Eight M5 cap screws on a 24 mm circle clamp the thin-walled cup of a strain wave reducer to its output hub, and something must carry their 8.5 mm heads on the cup's boss. The boss is 32 mm outside, 16 mm in the bore and 4.3 mm thick; the cup's wall leaves a free diameter of 48 mm, and a spinning screw head 13 mm above the boss limits the height of this piece and the 5 mm screw heads together. The worse of the two joints that use it transmits 62 N m at peak, in grease, and 60 pieces are needed a year.

The screw heads are wider than the boss. They reach from 7.75 to 16.25 mm radius, while the boss runs only from 8 to 16. A ring 33 mm outside and 15 mm inside supports each head completely and spreads its load over the boss.

At 62 N m the joint carries 62 / 0.012 / 8 = 650 N per screw, by friction, so even clamping matters more than the ring's own strength. It is 2 mm thick. With 5 mm heads on top, that uses 7 of the 13 mm available.

Eight 5.5 mm holes leave 3.7 mm of metal between neighbours. The piece is flat with no close fit, so it is laser-cut from 304 sheet. Tumbling removes the burrs, which would otherwise hold the ring off the boss.

The part in FreeCAD (millimetres):

```python
"""Washer ring 20."""

import math
import FreeCAD as App
import Part
from FreeCAD import Vector

CLEAR = {2: 2.4, 2.5: 2.9, 3: 3.4, 4: 4.5, 5: 5.5, 6: 6.6, 8: 9}

boss = 32  # flexspline: boss, bore, bolt circle, screws, their thread
bore = 16
boss_pcd = 24
boss_n = 8
boss_m = 5
ring_t = 2  # washer ring


def ring(pcd, n):
    return [Vector(pcd / 2 * math.cos(2 * math.pi * i / n), pcd / 2 * math.sin(2 * math.pi * i / n), 0) for i in range(n)]


washer = Part.makeCylinder(boss / 2 + 0.5, ring_t)
holes = [Part.makeCylinder(bore / 2 - 0.5, ring_t + 2, Vector(0, 0, -1))]
for p in ring(boss_pcd, boss_n):
    holes.append(Part.makeCylinder(CLEAR[boss_m] / 2, ring_t + 2, p - Vector(0, 0, 1)))
washer = washer.cut(holes)

result = washer
Part.show(result)
```
